A surveyor opens this lid by hand, in rain and dust, to change a drone's battery. It closes a recess in the curved top of the body, an oblong with round ends, 93 × 251 mm at its seat and opening upward by 3° a side. All heights count from that seat. A foam gasket runs round the seat's edge, 3 mm thick when free; it should be squeezed to 2 mm, where it pushes back with 15 kPa. Two M3 nuts lie 1.85 mm below the seat, 17 mm outboard of the recess's centre and 110 mm to front and rear. Their screws have 1 mm sealing washers under their heads, against the rain. The battery beneath, 65 × 190 mm, rises 13 mm above the seat and its straps 15.4 mm. The lid should continue the body's shape, and its screws must not get lost. Sixty a year.

To continue the body's double curve without a tool, the lid is sintered in PA12 and painted. It is a hollow cap with 1.6 mm walls, open below, so the battery and its straps stand up inside it. Its top lies 1.5 mm proud of the body, and its sides follow the 3° slope with 0.9 mm of gap.

A flange 5.6 mm wide presses on the gasket. The ring's area is about 3,280 mm², so it pushes back with 3,280 × 0.015 = 49 N, shared by two screws. Two 8 mm bosses reach 2 mm below the flange and stop on the seat. They keep the screws from crushing it, however hard these are turned.

With both screws 17 mm outboard of the ring's centre, its push would tip the lid with 49 × 17 = 833 N·mm. The slim bosses resist little of that, and the foam, at about 84,000 N·mm per radian, would let the lid tip by 0.01 rad: the inboard side would rise by up to 0.6 mm, and the gasket there would be 2.6 mm thick instead of 2. So the front boss stands 17 mm inboard of the centre. The line between the screws then crosses the centre, and the push has no lever about it. The body's designer is asked to move the front nut, with the lug that holds it, 34 mm inboard to suit. No lid should be made before that is settled: on the body as it is, the front screw would find no nut, and its boss no seat.

Each screw still stands 17 mm beside its half of the push, which twists the cap with 24.5 × 17 = 417 N·mm. How far the thin walls give to that is to be measured at the gasket of the first lid.

Both bosses end 23 mm above the seat, just below the lid's top, and take screws of 30 mm. A 5.6 mm pocket, 7 mm deep, in each boss's foot holds a retaining washer. The screw can rise 6 mm, clear of its nut, but stays in the lid.

CAD program (build123d, mm):

```python
"""Right lid, as it lies in the body: z = 0 is 44 mm below the seat, x = 0 is the body's middle, 58 mm inboard of the recess's centre, and the front is toward -y."""

import functools
import math
from build123d import *

DRAFT = 3
WALL = 1.6
CROWN_Z = 78
BELLY_Z = -141
HULL_ROWS = [  # height, half width, nose, tail, fullness of the plan, how far the beak and the cheeks stand out
    (BELLY_Z, 79, 136, 132, 4.0, 0, 0), (-139, 87, 145, 140, 3.8, 0, 0), (-131, 97, 155, 149, 3.6, 0, 0), (-112, 110, 166, 160, 3.3, 1, 2),
    (-80, 124, 179, 174, 3.0, 3, 8), (-48, 133, 190, 186, 2.8, 8, 14), (-22, 138, 197, 194, 2.6, 13, 15), (0, 140.5, 202, 199, 2.5, 16, 15),
    (12, 139.5, 197, 196, 2.5, 10, 9), (26, 137.5, 187, 189, 2.6, 4, 3), (40, 135, 171, 178, 2.7, 0, 0), (54, 128, 147, 160, 2.9, 0, 0),
    (65, 114, 119, 136, 3.0, 0, 0), (72, 94, 88, 106, 2.9, 0, 0), (76, 64, 50, 66, 2.5, 0, 0), (77.5, 32, 24, 38, 2.1, 0, 0), (CROWN_Z, 4, 4, 5, 2.0, 0, 0)]
PLAN_TURNS = (0, 7, 13, 18, 23, 28, 34, 41, 50, 61, 74, 90, 108, 126, 144, 162, 180)  # round the plan from the nose
NOSE_SHARES = ((1, 0), (0.95, 0), (0.6, -0.2), (-0.05, -0.35), (-0.1, 0.45), (0, 1), (0, 0.45))  # of beak and cheek at the first turns
FOAM_FITTED = 2 / 3  # of a gasket's free thickness; soft closed-cell foam, which pushes back with 15 kPa
HATCH_X = 58
HATCH_W = 92
HATCH_L = 250
HATCH_LEDGE = 6
HATCH_SEAT_Z, HATCH_GASKET, LID_PROUD, LID_PLAY, WASHER_T = 44, 3, 1.5, 0.4, 1
LID_Z = HATCH_SEAT_Z + FOAM_FITTED * HATCH_GASKET
LATCHES = ((41, -110), (75, 110))  # front and rear screw: the line between them crosses the gasket's centre, so that its push can't tip the lid
LATCH_SCREW = 30
LATCH_TIP_Z = HATCH_SEAT_Z - 6
RETAINER_ROOM = (5.6, 7)


def polar(r, angle):
    return r * math.cos(math.radians(angle)), r * math.sin(math.radians(angle))


def rod(d, start, way, length):
    return Solid.make_cylinder(d / 2, length, Plane(start, z_dir=way))


def even(rows, count):
    """Rows at even steps, on curves that pass through the given ones and never overshoot them."""
    steps = [math.hypot(b[0] - a[0], 0.6 * max(abs(v - u) for u, v in zip(a[1:4], b[1:4]))) for a, b in zip(rows, rows[1:])]
    rates = [[(v - u) / h for u, v in zip(a, b)] for a, b, h in zip(rows, rows[1:], steps)]
    slopes = [rates[0], *([2 * p * q / (p + q) if p * q > 0 else 0 for p, q in zip(a, b)] for a, b in zip(rates, rates[1:])), rates[-1]]
    for i in range(count):
        s, k = i * sum(steps) / (count - 1), 0
        while k < len(steps) - 1 and s > steps[k]:
            s, k = s - steps[k], k + 1
        t, h = s / steps[k], steps[k]
        yield [(1 + 2 * t) * (1 - t) ** 2 * a + t * (1 - t) ** 2 * h * p + t * t * (3 - 2 * t) * b + t * t * (t - 1) * h * q
               for a, b, p, q in zip(rows[k], rows[k + 1], slopes[k], slopes[k + 1])]


def plan(row):
    """The hull's outline at one height: a full oval, with the beak and two cheeks standing out of its nose."""
    z, half, nose, tail, fullness, beak, cheek = row
    side = []
    for k, turn in enumerate(PLAN_TURNS):
        ahead, across = polar(1, turn)
        r = (abs(across) ** fullness + abs(ahead) ** fullness) ** (-1 / fullness)
        out = beak * NOSE_SHARES[k][0] + cheek * NOSE_SHARES[k][1] if k < len(NOSE_SHARES) else 0
        side.append(Vector(half * r * across, -(nose if ahead > 0 else tail) * r * ahead - out, z))
    return side[::-1] + [Vector(-p.X, p.Y, p.Z) for p in side[1:-1]]


def flank_of(solid):
    return solid.faces().sort_by(SortBy.AREA)[-1]


@functools.cache
def hull(inset=0):
    rings = [plan(row) for row in even(HULL_ROWS, 30)]
    if inset:
        flank = flank_of(hull())
        rings = [[p - flank.normal_at(p) * inset for p in ring] for ring in rings]
        rings[0], rings[-1] = ([Vector(p.X, p.Y, z) for p in ring] for ring, z in ((rings[0], BELLY_Z + inset), (rings[-1], CROWN_Z - inset)))
    turns = [180 - t for t in PLAN_TURNS[::-1]] + [180 + t for t in PLAN_TURNS[1:]]
    return Solid.make_loft([Wire([Edge.make_spline(ring, periodic=True, parameters=turns)]) for ring in rings])


def hatch_outline(side, z, grow=0):
    with BuildSketch(Plane.XY.offset(z)) as outline:
        with Locations((side * HATCH_X, 0)):
            SlotOverall(HATCH_L + 2 * grow, HATCH_W + 2 * grow, rotation=90)
    return outline.sketch


def hatch_funnel(side, z, grow):
    """The hatch's outline, drafted from the seat upward."""
    widen = lambda height: grow + (height - HATCH_SEAT_Z) * math.tan(math.radians(DRAFT))
    with BuildPart() as funnel:
        extrude(hatch_outline(side, z, widen(z)), CROWN_Z + 5 - z, taper=-DRAFT)
    return funnel.part


@functools.cache
def make_right_lid():
    raised, seats = Location((0, 0, LID_PROUD)), [(x, y, LATCH_TIP_Z + LATCH_SCREW - WASHER_T) for x, y in LATCHES]
    with BuildPart() as room:
        add(hatch_funnel(1, LID_Z + WALL, -LID_PLAY - WALL))
        add(hull(WALL).moved(raised), mode=Mode.INTERSECT)
        add([rod(11, (x, y, z - 3), (0, 0, 1), 20) for x, y, z in seats], mode=Mode.SUBTRACT)
    with BuildPart() as part:
        add(hatch_funnel(1, LID_Z, -LID_PLAY))
        add(hull().moved(raised), mode=Mode.INTERSECT)
        add(room.part, mode=Mode.SUBTRACT)
        extrude(hatch_outline(1, LID_Z - 1, -HATCH_LEDGE), 2 * WALL, mode=Mode.SUBTRACT)
        for x, y, z in seats:  # the bosses stop on the ledge, so the gasket is squeezed by a third beside them
            add(rod(8, (x, y, HATCH_SEAT_Z), (0, 0, 1), z - HATCH_SEAT_Z))
            add([rod(3.6, (x, y, z), (0, 0, -1), z - LATCH_TIP_Z), rod(6.6, (x, y, z), (0, 0, 1), 12)], mode=Mode.SUBTRACT)
            add(rod(RETAINER_ROOM[0], (x, y, HATCH_SEAT_Z), (0, 0, 1), RETAINER_ROOM[1]), mode=Mode.SUBTRACT)
    return part.part


result = make_right_lid()
```
